A camera head must come off its neck quickly, and its seat stays behind on the neck. This part is that seat. Datum: the head's pan axis, on the part's underside; y runs to the rear.

- Below: the neck's cap, 60 mm across and 56 mm lengthwise, centred at y = 4, with M5 threads at x = ±17, y = -11 and 19. Screws go in from above. A 20 mm lead hole lies at its centre.
- Above: the head's base, with M4 threads at x = ±35, y = ±44, screwed from below. Its rim drops round this part, with 0.3 mm of play all round, and centres on it.
- A cable socket stands on top at y = 35, with M4 screws at x = ±19.
- The bodywork lifts over this part through an opening 84 mm wide, from y = -104 to 56.
- Load: a 100 N push from any side, 122 mm up.
- Outdoors, -20 to 50 °C; 120 a year.

The opening in the bodywork sets the largest outline and the head's screws the smallest. I choose 80 × 104 mm with 8.5 mm corners. It passes the opening with 2 mm at each side and 4 mm at the rear, and leaves about 5 mm from the centres of the head's screws to the edge.

It is laser-cut from 6 mm aluminium 6061, then drilled, countersunk, tapped and tumbled. The cut edge is all the head's rim needs to centre on.

The push gives 12.2 N m. Over the 88 mm between the head's screws that is 139 N a pair. Where the front pair pulls up, only the neck's screws hold the plate down, 33 mm behind. Their countersinks leave 80 - 2 × 11.2 = 57.6 mm of its width, or 57.6 × 6²/6 = 346 mm³: 139 × 33/346 = 13 MPa, and 6061-T6 yields at about 240. The M5 heads are sunk 3.1 mm, so they end flush under the head. The socket's two M4 threads run through the full 6 mm. A 20 mm hole matches the cap's and passes the leads.

The part in OpenSCAD (millimetres):

```openscad
// Head plate. x and y run from the head's pan axis; the underside lies at z = 785, not at 0.

$fn = 96;

PAN_Y = 176;
EAR = 10;
NECK_TOP_Y = 180;
NECK_CAP_SCREW = [17, 15];
PLATE_Z = 785;
PLATE_T = 6;
BASE_SCREW = [35, 44];
PLATE_PLAN = [40, 52];
PLATE_R = 8.5;
HEAD_SOCKET = [0, 35, 28, 22, 20];  // x, y, length, width, height
CLEAR = [[2, 2.4], [2.5, 2.9], [3, 3.4], [4, 4.5], [5, 5.5], [6, 6.6]];
eps = 0.01;

module corners(half) {
    for (i = [-1, 1], j = [-1, 1])
        translate([i * half.x, j * half.y, 0]) children();
}

// A hole through the plate.
module hole(d) {
    translate([0, 0, -eps]) cylinder(d = d, h = PLATE_T + 2 * eps);
}

// Clearance hole for an ISO 10642 screw, with its head at the top of the plate.
module countersunk(d) {
    hole(lookup(d, CLEAR));
    translate([0, 0, PLATE_T - 0.62 * d])
        cylinder(d1 = d, d2 = 2.24 * d + 2 * eps, h = 0.62 * d + eps);
}

module ears(x, y, length) {
    for (i = [-1, 1])
        translate([x + i * (length + EAR) / 2, y, 0]) children();
}

module plate_outline() {
    offset(r = PLATE_R) offset(delta = -PLATE_R)
        square(2 * PLATE_PLAN, center = true);
}

module plate() {
    difference() {
        linear_extrude(PLATE_T) plate_outline();
        translate([0, NECK_TOP_Y - PAN_Y, 0]) corners(NECK_CAP_SCREW) countersunk(5);
        corners(BASE_SCREW) hole(lookup(4, CLEAR));
        ears(HEAD_SOCKET[0], HEAD_SOCKET[1], HEAD_SOCKET[2]) hole(4);
        translate([0, NECK_TOP_Y - PAN_Y, 0]) hole(20);
    }
}

translate([0, 0, PLATE_Z]) plate();
```
